Two free-swinging blades cut an 800 mm circle on a slope mower at 2,300 rpm, clockwise seen from above. Each hangs on a 26 mm bush, 250 mm from the cutter's axis, in a 6.8 mm gap between the bush's collar below and the carrier bar above. It must fold back when it meets a stone or stump, and clear the hub's bolt heads within 51 mm of the axis; the chamber wall is at 413 mm. Sand, soil and wet grass wear it, and dealers replace it. First equipment takes 400 a year, before spares.

Wear and stones decide the material: 450 HB wear plate holds an edge in sand and is tough enough for knocks. It comes as flat plate, so the blade is laser cut and its edge ground.

A thickness of 6 mm leaves 0.8 mm in the gap, and the hole is 26.3 mm, so the blade swings freely. The blade is 60 mm wide and reaches 150 mm beyond the pivot, with its tip cut to the 400 mm radius. Folded right in, it still stays about 98 mm from the axis, clear of the bolts.

It weighs 0.424 kg with its centre at 316 mm, so it pulls with 7.8 kN. Beside the hole 171 mm² is left after grinding: 45 MPa.

The leading edge is bevelled at 30 degrees from above, which puts the cutting edge at the lower face.

The model, in CadQuery:

```python
"""Blade. The cutter turns clockwise from above, so the edge is on -Y."""

import math
import cadquery as cq

CUT = 800
BLADE_T = 6
BLADE_W = 60
BLADE_PIVOT = 250
BLADE_BEVEL = 30
BLADE_BUSH_D = 26


def blade_outline():
    """About the blade's pivot; its tip lies on the cutting circle."""
    r = BLADE_W / 2
    tip = CUT / 2 - BLADE_PIVOT
    corner = math.sqrt((CUT / 2) ** 2 - r**2) - BLADE_PIVOT
    return (
        cq.Workplane("XY")
        .moveTo(0, -r)
        .lineTo(corner, -r)
        .threePointArc((tip, 0), (corner, r))
        .lineTo(0, r)
        .threePointArc((-r, 0), (0, -r))
        .close()
    )


def make_blade_blank():
    bush = cq.Workplane("XY").circle((BLADE_BUSH_D + 0.3) / 2).extrude(BLADE_T)
    return blade_outline().extrude(BLADE_T).cut(bush)


edge, rise = -BLADE_W / 2, 2 * BLADE_T
bevel = [(edge, 0), (edge + rise / math.tan(math.radians(BLADE_BEVEL)), rise), (edge - 1, rise), (edge - 1, 0)]
blade = make_blade_blank().cut(cq.Workplane("YZ").polyline(bevel).close().extrude(CUT / 2, both=True))

result = blade
```
